A small robot arm tensions its toothed belts with rollers that press on the belt's smooth back, and this is that roller. Heights count from the seat of its fixed screw. Two 624 ball bearings (4 x 13 x 5 mm) are stacked from 1.8 to 11.8 mm, with the screw's head, 7.6 mm across and 2.2 mm high, on top of them. The belt is 10 mm wide and runs from 3 to 13 mm; it must not be bent tighter than a 22.3 mm pulley. The wall under the roller stands up to 1.5 mm above the seat. The belt presses with 250 N at most, at under 50 rpm, in a dry room. We need 100 a year.

The belt sets the diameter: 23 mm is just over the least it may be bent to. The roller runs from 2 to 13.8 mm, so it clears the wall by 0.5 mm. Between its chamfers the tread is wider than the belt by 0.7 mm below and 0.5 mm above.

Load and speed are low. 250 N on a 13 mm seat about 10 mm long is 2 MPa, which PETG bears, so I print the roller solid. A print isn't round enough to run true, so seat and tread are then cut in one set-up and share an axis.

The seat is 12.96 mm, a press fit on both bearings. It ends at a 2 mm lip that stops the outer ring. The lip's 10.2 mm hole lets the screw's head reach the inner ring without touching the roller. Small chamfers of 0.3 mm ease the tread's edges.

The model, in FreeCAD:

```python
"""Idler roller. It is pressed over two bearings, down to its lip, and is wider than the belt. The seat of its screw lies on z = 0."""

import FreeCAD as App
import Part
from FreeCAD import Vector

PRESS = 0.04
LEAD = 0.5  # lead-in chamfer of seats and spigots
WASHER_M4 = (4.3, 9, 0.8)
LARGE_WASHER = (4.3, 12, 1)  # ISO 7093
BEARINGS = {  # bore, outside, width, grams
    "624": (4, 13, 5, 3), "688": (8, 16, 5, 4), "6801": (12, 21, 5, 6), "6802": (15, 24, 5, 7),
    "6806": (30, 42, 7, 24), "6808": (40, 52, 7, 33), "6809": (45, 58, 7, 40), "6811": (55, 72, 9, 83), "6814": (70, 90, 10, 135)}
CAM_LEAD = 0.3
IDLER_BEARING = "624"
IDLER = 23
IDLER_Z = (2, 13.8)


def boss(d, z0, z1):
    """A cylinder from z0 up to z1."""
    return Part.makeCylinder(d / 2, z1 - z0, Vector(0, 0, z0))


def pocket(d, mouth, floor):
    """A round pocket with a lead-in at its mouth."""
    lead_in = Part.makeCone(d / 2 + LEAD, d / 2, LEAD, Vector(0, 0, mouth))
    return lead_in.fuse(boss(d, mouth + LEAD, floor))


def housing_bore(bearing):
    return BEARINGS[bearing][1] - PRESS


def shoulders(bearing):
    """Radii of the shoulders for a bearing's inner and outer ring."""
    inside, outside = BEARINGS[bearing][:2]
    step = max(1.4, (outside - inside) / 8)
    return inside / 2 + step, outside / 2 - step


def bearing_seat(body, size, mouth, floor, back):
    """A seat with a shoulder for the outer ring, and a hole through to the back of the wall."""
    body = body.cut(pocket(housing_bore(size), mouth, floor))
    return body.cut(boss(2 * shoulders(size)[1], floor, back))


top = LARGE_WASHER[2] + WASHER_M4[2] + 2 * BEARINGS[IDLER_BEARING][2]
idler = boss(IDLER, *IDLER_Z)
idler = idler.makeChamfer(CAM_LEAD, [e for e in idler.Edges if isinstance(e.Curve, Part.Circle)])
idler = bearing_seat(idler, IDLER_BEARING, IDLER_Z[0], top, IDLER_Z[1])

result = idler.removeSplitter()
Part.show(result)
```
